Last wheel of a toy's clockwork: it is driven fast and pushes a swinging pallet, which sets the pace. Heights count from the plate under it.

- Runs on a fixed 1 mm pin, between the plate at 0 and a wall at 4.6 mm.
- Driven by an acetal gear: 32 teeth, module 0.3, 20°, 6.13 mm away, from 3.15 to 4.25 mm high. The wheel turns four times as fast, about 400 rpm.
- Pallet: steel, from 0.15 to 1.15 mm high, its pivot 4.4 mm away. Its two points are 3.4 mm apart and lie 2.4 and 2.55 mm from the wheel's axis in mid-swing. It should make about 65 full swings a second.
- The housing's side wall is 2.87 mm from the axis.
- The fully wound spring gives it 0.54 N mm.
- The plate's hole round the pin is 1.4 mm; nothing but the wheel's centre should rub on the plate.
- Oiled, sometimes damp; 50,000 a year.

400 rpm and 65 swings a second call for ten points. The star is 5.4 mm across, which leaves 0.17 mm to the side wall, and 4 mm at its roots, so the pallet's points dip between the teeth. It is 1.1 mm thick.

Above it, in the same moulding, is the pinion. A 4:1 step from 32 teeth needs only eight, so I shift them outward by half a module. The root then stands 0.96 mm from the axis and leaves 0.43 mm of wall round the bore; unshifted it would be 0.28 mm.

The driving gear is acetal, so this wheel is PA6, as unlike plastics wear each other less. The force is tiny, and moulding gives star and pinion in one shot.

The bore is 1.06 mm on the 1 mm pin. A 2 mm collar, 0.2 mm high, is all that touches the plate. The gate sits in a dimple beside it, so its stub cannot rub.

The model, in build123d:

```python
"""Escape wheel. Origin on its axis, in the star's underside, which lies 0.35 mm above the plate when the end play is shared evenly; Z points away from the plate."""

import math
from build123d import *

def polar(radius, angle, centre=(0, 0)):
    return centre[0] + radius * math.cos(math.radians(angle)), centre[1] + radius * math.sin(math.radians(angle))


ESCAPE_MODULE = 0.3
PRESSURE_ANGLE = 20
SHIFT = 0.5
PINION_TIP = 0.9
WHEEL_TIP = 1.05
DEDENDUM = 1.3
BACKLASH = 0.2
WHEEL_TEETH, PINION_TEETH = 32, 8  # the driving gear, and the pinion on this wheel
PIN_D = 1
RUNNING = 0.06
END_PLAY = 0.15
LEAD_IN = 0.2
DIMPLE_D, DIMPLE_H = 0.7, 0.25  # a gate's stub stays inside its dimple
CASE_SIDE = 5.6
WALL = 1
DIVIDER_T = 0.3
COLLAR_L = 0.2
STRIP_W = 4
INSIDE = CASE_SIDE - WALL
SPRING_PLANE = END_PLAY - INSIDE
PARTING = SPRING_PLANE + STRIP_W + END_PLAY
DECK = PARTING + DIVIDER_T
GEAR_PLANE = DECK + END_PLAY + COLLAR_L
HEADROOM = INSIDE - END_PLAY - GEAR_PLANE
STAR_TEETH, STAR_TIP, STAR_ROOT, STAR_FOOT, STAR_LAND, STAR_T, STAR_AT = 10, 2.7, 2, 8, 1.2, 1.1, 6
STAR_COLLAR_D = 2
STAR_GATE = (*polar(1.4, STAR_AT), 0)
DOWNWARD = (Align.CENTER, Align.CENTER, Align.MAX)
BELOW = Rot(180, 0, 0)  # for a hole that enters from the underside


def bore(diameter, depth=None):
    """A hole with a lead-in at its mouth."""
    CounterSinkHole(diameter / 2, diameter / 2 + LEAD_IN, depth, 90)


def dimple(place):
    """The recess round a pin gate, in a face that looks along Z either way."""
    with Locations(place):
        Cylinder(DIMPLE_D / 2, 2 * DIMPLE_H, mode=Mode.SUBTRACT)


def corner_at(sketch, x, y):
    return sketch.vertices().sort_by_distance((x, y, 0))[0]


def gear_outline(module, pinion):
    """Involute teeth, the first on +X. Pinions are shifted outward and stubbed; wheels are unshifted and give the backlash."""
    teeth, shift, addendum, backlash = (PINION_TEETH, SHIFT, PINION_TIP, 0) if pinion else (WHEEL_TEETH, 0, WHEEL_TIP, BACKLASH)
    angle, pitch_r = math.radians(PRESSURE_ANGLE), module * teeth / 2
    base_r, root_r, tip_r = pitch_r * math.cos(angle), pitch_r - module * (DEDENDUM - shift), pitch_r + module * (addendum + shift)
    thickness = module * (math.pi / 2 + 2 * shift * math.tan(angle) - backlash)
    start_r = max(base_r, root_r + module / 2)

    def flank(radius):
        roll = math.acos(min(base_r / radius, 1))
        return polar(radius, math.degrees(thickness / (2 * pitch_r) + math.tan(angle) - angle - math.tan(roll) + roll))

    with BuildSketch() as tooth:
        with BuildLine():
            side = ThreePointArc(flank(start_r), flank((start_r + tip_r) / 2), flank(tip_r))
            Polyline(side @ 1, ((side @ 1).X, 0), (0, 0), polar(root_r, 180 / teeth), flank(root_r), side @ 0)
        make_face()
        fillet(corner_at(tooth, *flank(root_r)), 0.3 * module)
        mirror(about=Plane.XZ)
    with BuildSketch() as gear:
        Circle(root_r - module)
        with PolarLocations(0, teeth):
            add(tooth.sketch)
    return gear.face()


pinion = gear_outline(ESCAPE_MODULE, True)
point = ((STAR_ROOT, -STAR_FOOT), (STAR_TIP, -STAR_LAND), (STAR_TIP, STAR_LAND), (STAR_ROOT, STAR_FOOT))
with BuildPart() as wheel:
    with BuildSketch():
        Polygon(*[polar(radius, STAR_AT + k * 360 / STAR_TEETH + angle) for k in range(STAR_TEETH) for radius, angle in point], align=None)
    extrude(amount=STAR_T)
    extrude(Plane.XY.offset(STAR_T) * pinion, HEADROOM - STAR_T)
    dimple(STAR_GATE)
    Cylinder(STAR_COLLAR_D / 2, COLLAR_L, align=DOWNWARD)
    with Locations(Pos(0, 0, -COLLAR_L) * BELOW):
        bore(PIN_D + RUNNING)

result = wheel.part
```
